The frame lines the belly opening of a 12 g foam glider and holds its electronics and battery lid. Millimetres: u forward from its rear end, y left, w up from its underside.
- Seat in the foam: 61.8 × 8.25, 2.8 deep, round at the front.
- Circuit board, upright, y 0.5–1.3: rear foot at w 1.1, u 1.2–13.6; front leg at w 2.8, u 20.2–24.2. Its switch knob, 1.3 × 0.7, travels 1.5 about u 7.4, y −0.2, worked from below; a lamp at u 10.6, y 2.3 must show.
- Cell: u 31.5–53.5, w 1.8–12.8, 5.5 wide, removed downward. In a crash it pushes forward with 4 N.
- A 7 mm steel ball at u 58.6, w 6.4 must stay up, apart from the cell.
- Lid: closes u 14.8–55.2, 6.2 wide. Its front tongue, 3.6 wide, lies over the sill up to w 2.3. Its rib, from u 22 and up to w 2.4, must not slide aft. Its rear latch, 5.6 wide, holds it shut: the barb hooks over the floor's edge at u 14.8 and reaches back to u 14.1, where the floor must stay free.

Board, lid and ball need fixed positions that foam cannot give, so this is a rigid ABS moulding: a tray 61.7 × 8.2 × 2.8 mm with walls of 1 mm and a floor of 1.1 mm.

Guides with a slot 1.0 mm wide hold the 0.8 mm board upright. A bridge at u 20.4 to 21.8 carries its front leg, stops the lid's rib and leaves the lid's room below free. A slot and a hole in the floor let the knob out and the lamp show.

Between cell and ball stands a bulkhead, 1.25 mm thick at its foot and as high as the cell. It is arched over the lid's tongue, which leaves two feet, each 1.75 mm wide. The cell's 4 N acts 4.7 mm above them. Even without help they would see 19 N·mm over 0.91 mm³, or 21 MPa, about half of what ABS bears; two gussets beside the ball add to that. A post 1.6 mm across holds the ball up.

Everything forms in a straight vertical pull, but a ledge of about 0.15 mm under each gusset must spring off the mould.

The model, in CadQuery:

```python
"""Bay frame."""

import math
import cadquery as cq

GLUE = 0.05
FRAME_L, FRAME_W, FRAME_H, FRAME_R = 61.7, 8.2, 2.8, 1.6
FLOOR, WALL, FRAME_DRAFT = 1.1, 1, 0.6
OPENING = (14.8, 55.2)
BRIDGE_U, CHEEK_H = (20.4, 21.8), 1.2  # carries the board's front leg, and stops the lid upward and aft
LID_T = 1
TONGUE_W = 3.6
BALL_D = 7
BALL_AT = (58.6, 6.4)
POST_D = 1.6
BULKHEAD_U, BULKHEAD_W, GUSSET_U = (53.8, 55.05), (2.6, 12.8), 57.6  # covers the cell's whole end; two gussets brace it beside the nose weight
BOARD_T = 0.8
BOARD_Y = 1.3
SWITCH_AT = (7.4, 3.45)
SWITCH_TRAVEL = 1.5
SWITCH_BODY, KNOB = (6.7, 2.6, 1.4), (1.3, 2.5, 0.7)
LED_AT = (10.6, 2.3)
INNER_W = FRAME_W - 2 * WALL


def tan(degrees):
    return math.tan(math.radians(degrees))


def bay_outline(length, width, rear, front):
    """A rectangle about its middle, with one radius at its rear corners and another at its front ones."""
    return (
        cq.Sketch()
        .rect(length, width)
        .vertices("<X")
        .fillet(rear)
        .reset()
        .vertices(">X")
        .fillet(front)
        .reset()
    )


def bulkhead():
    """A wall across the frame, arched over the lid's tongue, with a gusset on each side wall. The lid shuts against its feet."""
    (u0, u1), (low, high) = BULKHEAD_U, BULKHEAD_W
    lean, outer, arch = (high - FRAME_H) * tan(FRAME_DRAFT), FRAME_W / 2 - 0.05, TONGUE_W / 2 + 0.5
    side = (
        cq.Workplane("XZ")
        .polyline([(u0, LID_T + GLUE), (u1, LID_T + GLUE), (u1, low), (GUSSET_U, low), (u1 - lean, high), (u0 + lean + 0.3, high), (u0 + lean, high - 0.3)])
        .close()
        .extrude(outer, both=True)
    )
    half = [(arch, low), (arch, LID_T), (outer, LID_T), (outer, FRAME_H), (outer - 2 * lean, high + 0.1)]
    front = (
        cq.Workplane("YZ")
        .polyline(half + [(-y, z) for y, z in reversed(half)])
        .close()
        .extrude(FRAME_L)
        .edges("|X")
        .edges(">Z")
        .fillet(1)
    )
    # room for the nose weight
    room = (
        cq.Workplane("XY", origin=(u1 + BALL_D / 2, 0, low))
        .placeSketch(bay_outline(BALL_D, INNER_W - 0.3, 0.4, 0.4))
        .extrude(high, taper=-FRAME_DRAFT)
    )
    return side.intersect(front).cut(room)


def make_bay_frame():
    rear, front = OPENING
    knob_y = BOARD_Y - BOARD_T - SWITCH_BODY[2] / 2
    board_mid = BOARD_Y - BOARD_T / 2

    body = (
        cq.Workplane("XY", origin=(FRAME_L / 2, 0, 0))
        .placeSketch(bay_outline(FRAME_L, FRAME_W, FRAME_R, FRAME_W / 2 - 0.2))
        .extrude(FRAME_H, taper=FRAME_DRAFT)
    )
    inside = (
        cq.Workplane("XY", origin=(FRAME_L / 2, 0, FLOOR))
        .placeSketch(bay_outline(FRAME_L - 2 * WALL, INNER_W, 0.5, INNER_W / 2 - 0.2))
        .extrude(FRAME_H, taper=-FRAME_DRAFT)
    )
    body = body.cut(inside)

    # the lid's opening, the switch's slot and the lamp's window
    opening = (
        cq.Workplane("XY", origin=((rear + front) / 2, 0, 0))
        .rect(front - rear, INNER_W)
        .extrude(FLOOR)
        .edges("|Z")
        .fillet(0.3)
    )
    slot = (
        cq.Workplane("XY", origin=(SWITCH_AT[0], knob_y - 0.3, 0))
        .rect(KNOB[0] + SWITCH_TRAVEL + 1, 1.9)
        .extrude(FLOOR)
        .edges("|Z")
        .fillet(0.4)
    )
    window = cq.Workplane("XY", origin=(LED_AT[0], BOARD_Y + 1, 0)).circle(0.6).extrude(FLOOR)
    body = body.cut(opening).cut(slot).cut(window)

    # guides of the board, joined to the walls
    board = cq.Workplane("XY", origin=(WALL, board_mid, FLOOR)).box(
        rear, BOARD_T + 0.2, FRAME_H - FLOOR, centered=(False, True, False)
    )
    for u0, u1 in ((WALL / 2, WALL + 1.3), (rear - 3.1, rear - 2)):
        guide = cq.Workplane("XY", origin=(u0, 0, FLOOR)).box(
            u1 - u0, INNER_W + WALL, FRAME_H - FLOOR, centered=(False, True, False)
        )
        body = body.union(guide.cut(board))

    # the bridge, with a cheek on each side of the board
    bridge_l = BRIDGE_U[1] - BRIDGE_U[0]
    bridge = cq.Workplane("XY", origin=(BRIDGE_U[0], 0, LID_T + GLUE)).box(
        bridge_l, INNER_W + WALL, FRAME_H - LID_T - GLUE, centered=(False, True, False)
    )
    cheeks = (
        cq.Workplane("XY", origin=((BRIDGE_U[0] + BRIDGE_U[1]) / 2, board_mid, FRAME_H))
        .pushPoints([(0, (BOARD_T + 0.2 + WALL) / 2), (0, -(BOARD_T + 0.2 + WALL) / 2)])
        .rect(bridge_l, WALL)
        .extrude(CHEEK_H)
    )
    body = body.union(bridge.union(cheeks)).union(bulkhead())

    # holds the nose weight up in its well
    post = (
        cq.Workplane("XY", origin=(BALL_AT[0], 0, FLOOR))
        .circle(POST_D / 2)
        .extrude(BALL_AT[1] - BALL_D / 2 - FLOOR, taper=3)
    )
    return body.union(post)


result = make_bay_frame()
```
